- Separates a flange baked at 150 °C from an aluminium actuator housing that must stay below 60 °C. It may pass 0.2 W/K at most.
- Clamped between two flat faces: flange 219 x 48 mm, housing 172 x 48 mm between its side rails, on common centre lines.
- Must hold down two collar rims, 44 mm across and flush with the flange, at x ±62.5. Behind each rim a 40 mm neck stands 2.5 mm proud and must pass through.
- Four M6 screws pass at x ±22.5, z ±15; two 5 mm dowels at x ±32, z 0.
- Heads of M8 bolts, 13 mm across, sit on the flange at x ±35, z ±16 and are reached from above and below.
- The housing must stand square to the flange. Yearly need: 400.

PEEK suits the job: it insulates, stands the bake and machines flat. At 400 a year it is milled from plate and faced on both sides, because any taper would tilt the housing.

The outline is 172 x 47 mm, just inside the housing's height. Two 41 mm bores let the 40 mm necks through and leave a 1.5 mm edge bearing on each rim. Slots 14 mm wide, open to the top and bottom, clear the bolt heads. A 28 x 36 mm window takes out contact area in the middle.

About 35 cm² is left. At 5 mm thick it passes 0.25 x 0.0035 / 0.005 = 0.18 W/K; 4 mm would pass 0.22 and miss the limit. Screw holes are 6.6 mm and dowel holes 5.2 mm, so the dowels align flange and housing directly. Dowels and screws also carry heat past the PEEK: in stainless steel the two dowels pass 15 x 0.000039 / 0.005 = 0.12 W/K, and the four screws, 17 mm from head to flange, 15 x 0.00008 / 0.017 = 0.07. The whole joint thus passes about 0.37 W/K, or 33 W between 150 and 60 °C. The PEEK keeps to its 0.2 W/K, but the housing has only about 0.12 m² of surface, and at 60 °C in still air of 20 °C that sheds 0.12 x 7 x 40 = 34 W, which leaves no margin. A fan must therefore blow over the housing during a bake: at 3 m/s it sheds about 0.12 x 15 x 40 = 72 W. The housing's temperature must be measured during a first bake. Screw tension should be checked after a first bake, since 150 °C is just above PEEK's glass transition.

The part in build123d (millimetres):

```python
"""Heat barrier, lying flat: Z runs through its thickness from the flange's face, and the z of bolts, screws and dowels is drawn along Y."""

from build123d import *

flange_r = 3
axes = (-62.5, 62.5)
bolt_z = 16
inner_bolt_x = 35
tie_clear = 6.6
ties = [(x, z) for x in (-22.5, 22.5) for z in (-15, 15)]
dowels = [(-32, 0), (32, 0)]
barrier_t, barrier_h, barrier_bore, barrier_window, dowel_clear = 5, 47, 41, (28, 36), 5.2
housing_w = 172
pocket_r = 5.5
slot_w = 14
bores = [(x, 0) for x in axes]


def holes(plane, places, d, depth):
    """Round holes from a plane; a negative depth goes against its normal."""
    with BuildPart(mode=Mode.PRIVATE) as tool:
        with BuildSketch(plane):
            with Locations(*places):
                Circle(d / 2)
        extrude(amount=depth)
    add(tool.part, mode=Mode.SUBTRACT)


with BuildPart() as barrier:
    with BuildSketch():
        RectangleRounded(housing_w, barrier_h, flange_r)
        RectangleRounded(*barrier_window, pocket_r, mode=Mode.SUBTRACT)
        with GridLocations(2 * inner_bolt_x, 2 * bolt_z + slot_w, 2, 2):
            SlotCenterToCenter(slot_w, slot_w, rotation=90, mode=Mode.SUBTRACT)
    extrude(amount=barrier_t)
    holes(Plane.XY, bores, barrier_bore, barrier_t)  # these edges hold the collars' rims down
    holes(Plane.XY, ties, tie_clear, barrier_t)
    holes(Plane.XY, dowels, dowel_clear, barrier_t)

result = barrier.part
```
